- Closes the cell bay under a toy dog. Children must not open it without a tool or lose anything from it.
- Frame: 32.2 mm wide, flat underside. Lengths run aft from its front face, heights up from the underside.
- Bay opening: 6.6 to 60.8 mm, 30 mm wide. Two AA cells lie lengthwise in it, up to ⌀14.5, axes 7.4 mm each side of the middle and 7.3 mm up.
- Rear: a slot 8.4 mm wide from the bay to 63.4 mm; behind it the frame's floor is 1.3 mm thick, with free space above.
- Front: an M2 nut is held in the frame on the middle line, at 3.3 mm and 3.5 mm up. Below it is a pocket 6.8 mm wide and 2.2 mm high.
- A fall gives about 200 g; the cells weigh 46 g.
- 300,000 a year.

One screw is quick for a parent, so the other end hooks in. The fall puts 0.046 × 200 × 9.8 = 90 N on the door, about 45 N at each end.

The hook is a tongue 8 mm wide and 1.8 mm thick that reaches 1.8 mm over the frame's floor. Its post, also 8 by 1.8 mm, stands 1.9 mm from the middle of the load and sees 45 × 1.9 / 4.3 + 45 / 14.4 = 23 MPa, which ABS takes. A rib along the middle backs the hook's post and stands in the free wedge between the cells. Two low ribs near the edges stiffen the plate.

The plate is 1.4 mm thick, as wide as the frame and 63.3 mm long. At the front, a ⌀6.4 boss fills the pocket under the nut. A ⌀4.3 well sinks the M2 screw's head 0.2 mm below the surface, and a shallow recess on the inside takes a retaining washer, so the screw stays with the door.

It is injection moulded. The mould's parting line steps up under the tongue, which saves a slide.

The part in CadQuery (millimetres):

```python
"""Battery door. Its plate's top face is z = 0, on the frame's underside; y runs aft, and the frame's front face is y = -32.7. The tongue hooks over the frame's floor; the screw's head is sunk, and a washer in the recess keeps it captive."""

import cadquery as cq

INNER, PLATE, RIB = 15, 1.1, 1.3
OUTER = INNER + PLATE
BAY_FRONT = -26.1
BAY_REAR = 28.1
FRONT = -32.7
DOOR_THICK, DOOR_SCREW_Y, DOOR_END = 1.4, -29.4, 30.6
TONGUE_HALF, TONGUE_THICK, TONGUE_REACH = 4, 1.8, 1.9
DOOR_BOSS_D, DOOR_BOSS, DOOR_WELL_D, DOOR_SEAT = 6.4, 2.2, 4.3, 0.4  # heights above the door's inner face


def post(d, start, end, draft=0):
    """A round boss at the screw that tapers from start to end; a hole, if it is cut."""
    return cq.Workplane("XY", origin=(0, DOOR_SCREW_Y, start)).circle(d / 2).extrude(end - start, taper=draft)


def rib(x, width, front, rear, height):
    """A wall that stands on the plate and tapers toward its top."""
    return cq.Workplane("XY", origin=(x, (front + rear) / 2, 0)).rect(width, rear - front).extrude(height, taper=1)


hook_from, hook_top = DOOR_END - TONGUE_THICK, RIB + 0.1 + TONGUE_THICK

outline = cq.Sketch().rect(2 * OUTER, DOOR_END - FRONT).vertices().fillet(2)
plate = (
    cq.Workplane("XY", origin=(0, (FRONT + DOOR_END) / 2, 0))
    .placeSketch(outline)
    .extrude(-DOOR_THICK, taper=2)
)

tongue = (
    cq.Workplane("YZ")
    .polyline([
        (hook_from, 0),
        (DOOR_END, 0),
        (DOOR_END, RIB + 0.1),
        (DOOR_END + TONGUE_REACH, RIB + 0.1),
        (DOOR_END + TONGUE_REACH, hook_top),
        (hook_from, hook_top),
    ])
    .close()
    .extrude(TONGUE_HALF, both=True)
)

result = (
    plate
    .union(post(DOOR_BOSS_D, 0, DOOR_BOSS, 1))
    .union(rib(-INNER + 0.75, 1.1, BAY_FRONT + 5, BAY_REAR - 0.5, 1.5))
    .union(rib(INNER - 0.75, 1.1, BAY_FRONT + 5, BAY_REAR - 0.5, 1.5))
    .union(rib(0, 1.2, BAY_FRONT + 5, hook_from + 0.5, hook_top))  # between the cells; it backs the hook
    .union(tongue)
    .cut(post(DOOR_WELL_D, -DOOR_THICK, DOOR_SEAT))
    .cut(post(DOOR_WELL_D, DOOR_BOSS - 0.6, DOOR_BOSS))
    .cut(post(2.2, DOOR_SEAT, DOOR_BOSS))
)
```
